The work table of a small robot rides fore and aft over a deck. A fixed dust cover lies lengthwise over the slot in that deck, so the table has to reach around it.

Datum: the table's middle, z from the deck.

- Below: a riser 38 wide and 100 long, top at z 3, with M5 threads at x 0, y 0 and ±43, and 4 mm pins standing 5 mm up at x 12: a round one at y 43 and a diamond one, relieved fore and aft, at y -43. It is screwed from above, before the cover slides in.
- Cover: 104 wide from z 10.5 to 13.6, narrowing to 92 at its top, z 24. It is a 2 mm shell, open below and hollow up to z 22; supports fill its two ends.
- Fixtures: M5 threads at x ±44, y ±35; M4 at x ±44, y ±20; 4 H7 dowel holes, 5 deep, at x ±44, y 0.

Keep within 67 mm of the middle fore and aft, and keep whatever passes under the cover below z 9; only within 60 mm of the middle may screw heads stand up into its hollow. Load: 10 kg, centred up to 50 mm off, at 0.3 g. Indoors, 500 a year.

A closed ring round the cover, the same along its whole length, is an extrusion. I take 6063-T6, cut to 133 mm, mill seat and holes, and anodise it.

The tunnel clears the cover by 2 mm at the sides, 2.5 mm below and 1.5 mm above. The floor's top is at z 8 and its underside 2 mm above the deck. A shallow seat at z 3 takes the riser.

Fixtures rest on two raised pads, x 36 to 53.5, at z 35.5. The metal there is 10 mm thick, enough for full M5 threads. The middle lies 1 mm lower, so only the pads need to be flat. Three 9 mm holes in it let the M5 screws, with 8.5 mm heads, down to the floor. The heads are 5 mm high and reach z 13, inside the hollow cover and 9 mm below its roof.

With the work 50 mm to one side, one pad row carries about 105 N. At the riser's edge, 25 mm inward, the 5 mm floor alone would see 105 x 25 / (133 x 5²/6) = 4.7 MPa.

The part in CadQuery (millimetres):

```python
"""Work saddle."""

import math
import cadquery as cq

DECK_Z = 128
X_SCREW_Z = DECK_Z - 35
X_COVER_HALF = 52
SADDLE_L, SADDLE_HALF, SADDLE_H, SADDLE_FLOOR, SADDLE_ROOF = 133, 60, 35.5, 8, 25.5
RISER_HALF = 19
RISER_TOP = 38
RISER_PITCH = 43
RISER_PIN_X = 12
SADDLE_SEAT, SADDLE_SEAT_HALF, SADDLE_PAD = X_SCREW_Z + RISER_TOP - DECK_Z, RISER_HALF + 1, (36, 53.5)
CLEARANCE = {3: 3.4, 4: 4.5, 5: 5.5, 6: 6.6}
DOWEL_SLIP = 4.03
LEAD_IN = 0.3
POINT = math.tan(math.radians(20)) / 2  # a drill's point over its diameter
REAM_STOCK, REAM_ROOM = 0.2, 0.7


def mirrored(half):
    """The corners of a whole outline from those of its right half."""
    return half + [(-x, z) for x, z in reversed(half)]


def prism(points):
    """Extrudes an outline of (x, z) over the saddle's length."""
    return cq.Workplane("XZ").polyline(points).close().extrude(SADDLE_L / 2, both=True)


def reamed(d, depth, through=False):
    """A reamed bore with its mouth at the origin, going up along Z."""
    r, core, full = d / 2, d - REAM_STOCK, depth + REAM_ROOM
    floor = [(0, depth)] if through else [(core / 2, depth), (core / 2, full), (0, full + POINT * core)]
    return (
        cq.Workplane("XZ")
        .polyline([(0, 0), (r + LEAD_IN, 0), (r, LEAD_IN), (r, depth), *floor])
        .close()
        .revolve(360, (0, 0, 0), (0, 1, 0))
    )


def level(z):
    return cq.Workplane("XY", origin=(0, 0, z))


low, (inner, edge) = SADDLE_SEAT - 1, SADDLE_PAD
outer = [(SADDLE_SEAT_HALF, SADDLE_SEAT), (SADDLE_SEAT_HALF, low), (SADDLE_HALF - 3, low), (SADDLE_HALF, low + 3), (SADDLE_HALF, 12),
         (edge, SADDLE_H), (inner, SADDLE_H), (inner - 1, SADDLE_H - 1)]
tunnel = [(X_COVER_HALF + 2, SADDLE_FLOOR), (X_COVER_HALF + 2, 14), (47.4, SADDLE_ROOF)]

# An extrusion die's radius on every corner but those of the seat
saddle = (
    prism(mirrored(outer))
    .edges("|Y")
    .filter(lambda e: abs(e.Center().x) > SADDLE_SEAT_HALF + 0.01 and abs(abs(e.Center().x) - edge) > 0.01)
    .fillet(0.5)
    .edges("|Y")
    .filter(lambda e: abs(abs(e.Center().x) - edge) < 0.01)
    .fillet(1.5)
    .cut(prism(mirrored(tunnel)).edges("|Y").fillet(1))
)

# M5 and M4 threads
saddle = (
    saddle.copyWorkplane(level(SADDLE_H))
    .rarray(2 * 44, 2 * 35, 2, 2)
    .hole(5, SADDLE_H - SADDLE_ROOF)
    .copyWorkplane(level(SADDLE_H))
    .rarray(2 * 44, 2 * 20, 2, 2)
    .hole(4, SADDLE_H - SADDLE_ROOF)
)

# Riser screws, with access from above
riser = [(0, -RISER_PITCH), (0, 0), (0, RISER_PITCH)]
saddle = (
    saddle.copyWorkplane(level(SADDLE_H - 1))
    .pushPoints(riser)
    .hole(9, SADDLE_H - 1 - SADDLE_ROOF)
    .copyWorkplane(level(SADDLE_FLOOR))
    .pushPoints(riser)
    .hole(CLEARANCE[5], SADDLE_FLOOR - SADDLE_SEAT)
)

dowel = reamed(4, 5).rotate((0, 0, 0), (1, 0, 0), 180)  # 4 H7
for x in (-44, 44):
    saddle = saddle.cut(dowel.translate((x, 0, SADDLE_H)))

pin = reamed(DOWEL_SLIP, SADDLE_FLOOR - SADDLE_SEAT, through=True)
for y in (-RISER_PITCH, RISER_PITCH):
    saddle = saddle.cut(pin.translate((RISER_PIN_X, y, SADDLE_SEAT)))

result = saddle
```
